Top plate of a piston drive. Datum: push rod axis, underside z = 0.
- Guide rods, 8 mm, tapped M4, from below at (0, ±23). Push rod, 12 mm, passes through; the carriage's nut on it, 18 mm across flats, stops against the underside with up to 220 N.
- Burette guide, on top: 20.8 spigot, 2.5 long, round the push rod; 4 mm dowel at (40, 19); M3 screws at (−16.2, 0), (26, 16.2).
- Valve motor, below: 37 mm body about (0, 52), sunk 0.85; 12 mm boss at (0, 45), M3 screws on the body's 31 mm circle at 30°, 150°, 210°.
- Drain funnel, pressed into 17 mm at (40, 0).
- Spring-pin block at (36, −25), lead 3.5 mm, M3 screws 12 to each side.
- Light barriers, M3: (26.1, 34.2), (28.2, 46.6), (1.6, 73.2), (−10.8, 71.1).

Dosing pulls the guide up with 150 N; the rods hold. Case wall at x −26. 2,500 a year.

Everything here sits in one plane, so a flat plate will do. I cut it by laser from 6.35 mm 6061 and mill the seats. The outline is 75 wide at the front and 55 at the rear, 109 long, with a slanted step between.

As a beam of 46 mm between the rods, with 34 mm of width left beside the holes, the plate sees 150 × 46 / 4 = 1,725 N mm: about 8 MPa, and some 0.006 mm of bending. Stiffness is what dosing needs, and this is enough. A carriage that runs against the plate pushes with 220 N, which makes 2,530 N mm and 11 MPa: still little for 6061.

The rod seats are 3 mm deep, which leaves 3.35 mm under the M4 heads. They are cut from below in one set-up with the 13 mm push rod hole. The guide's 21 mm pilot, 3 deep, has to come from above, so it is set true to that hole. The motor's recess is 37.3 across.

The model, in OpenSCAD:

```openscad
// Bridge. Ties the guide rods, stops the carriage, centres the guide, and carries the valve's motor, the drain's funnel and the spring pins.

$fn = 96;
eps = 0.01;

CLEAR_M4 = 4.5;
VALVE_OFFSET = 45;
GUIDE_WELLS = [[-16.2, 0], [26, 16.2]];
DRAIN_X = 40;
PILOT_SEAT = [21, 3];
DOWEL_AT = [40, 19];  // a dowel clocks the burette guide
DOWEL = [4, 12];
FUNNEL_D = 17;
ROD_D = 8;
ROD_Y = 23;
PUSH_D = 12;
BRIDGE_T = 6.35;
ROD_SEAT = 3;
BRIDGE_X = [-22, 53];
BRIDGE_Y = [-31, 78];
BRIDGE_STEP = [33, 34];
CONTACTS_AT = [36, -25];
CONTACT_EARS = 24;
CONTACT_HOLE = 5;
BARRIER_HOLES = [[9.5, -6.3], [9.5, 6.3]];
GEAR_D = 37;
GEAR_OFF = 7;
GEAR_SUNK = 0.85;
GEAR_RING = 31;
GEAR_SCREW_ANGLES = [30, 150, 210];
GEAR_BOSS_HOLE = 12.5;
FLAG_W = 6;
FLAG_TRACK = 18;
VALVE_TURN = 90;
FLAG_EDGE = asin(FLAG_W / 2 / FLAG_TRACK);  // a barrier switches at the flag's edge

function polar(radius, angle, about = [0, 0]) = about + radius * [cos(angle), sin(angle)];

// A round hole, through the bridge unless z0 or z1 stops it.
module bore(d, z0 = -eps, z1 = BRIDGE_T + eps) {
    translate([0, 0, z0])
        cylinder(d = d, h = z1 - z0);
}

// A chamfer at the mouth of a bore that runs the given way from z.
module lead_in(d, z, way = -1, size = 0.4) {
    translate([0, 0, z])
        mirror([0, 0, way < 0 ? 1 : 0])
            translate([0, 0, -eps])
                cylinder(r1 = d / 2 + size + eps, r2 = d / 2 - size, h = 2 * size + eps);
}

// A polygon with round corners.
module outline(points, radius) {
    offset(r = radius) offset(delta = -radius)
        offset(r = -radius) offset(delta = radius)
            polygon(points);
}

VALVE_BARRIER_ANGLES = [-FLAG_EDGE, VALVE_TURN + FLAG_EDGE];
GEAR_SCREWS = [for (a = GEAR_SCREW_ANGLES) polar(GEAR_RING / 2, a, [0, VALVE_OFFSET + GEAR_OFF])];
CONTACT_SCREWS = [for (side = [-1, 1]) CONTACTS_AT + [side * CONTACT_EARS / 2, 0]];

module bridge_plan() {
    left = BRIDGE_X[0];
    right = BRIDGE_X[1];
    front = BRIDGE_Y[0];
    rear = BRIDGE_Y[1];
    x = BRIDGE_STEP[0];
    y = BRIDGE_STEP[1];
    outline([[left, front], [right, front], [right, y - right + x], [x, y], [x, rear], [left, rear]], 5);
}

module bridge_taps() {
    for (p = concat(GUIDE_WELLS, CONTACT_SCREWS))
        translate(p) bore(3);
    for (a = VALVE_BARRIER_ANGLES, hole = BARRIER_HOLES)
        translate(polar(FLAG_TRACK, a, [0, VALVE_OFFSET]))
            rotate(a)
                translate(hole) bore(3);
}

module bridge() {
    difference() {
        linear_extrude(BRIDGE_T) bridge_plan();

        bore(PUSH_D + 1);
        bore(PILOT_SEAT[0], z0 = BRIDGE_T - PILOT_SEAT[1]);
        lead_in(PILOT_SEAT[0], BRIDGE_T);
        translate(DOWEL_AT) bore(DOWEL[0]);
        for (y = [-ROD_Y, ROD_Y])
            translate([0, y]) {
                bore(ROD_D, z1 = ROD_SEAT);
                lead_in(ROD_D, 0, 1);
                bore(CLEAR_M4);
            }
        translate([0, VALVE_OFFSET + GEAR_OFF]) bore(GEAR_D + 0.3, z1 = GEAR_SUNK);
        translate([0, VALVE_OFFSET]) bore(GEAR_BOSS_HOLE);
        translate([DRAIN_X, 0]) bore(FUNNEL_D);
        translate(CONTACTS_AT) bore(CONTACT_HOLE);
        for (p = GEAR_SCREWS)
            translate(p) bore(3.2);
        bridge_taps();
    }
}

bridge();
```
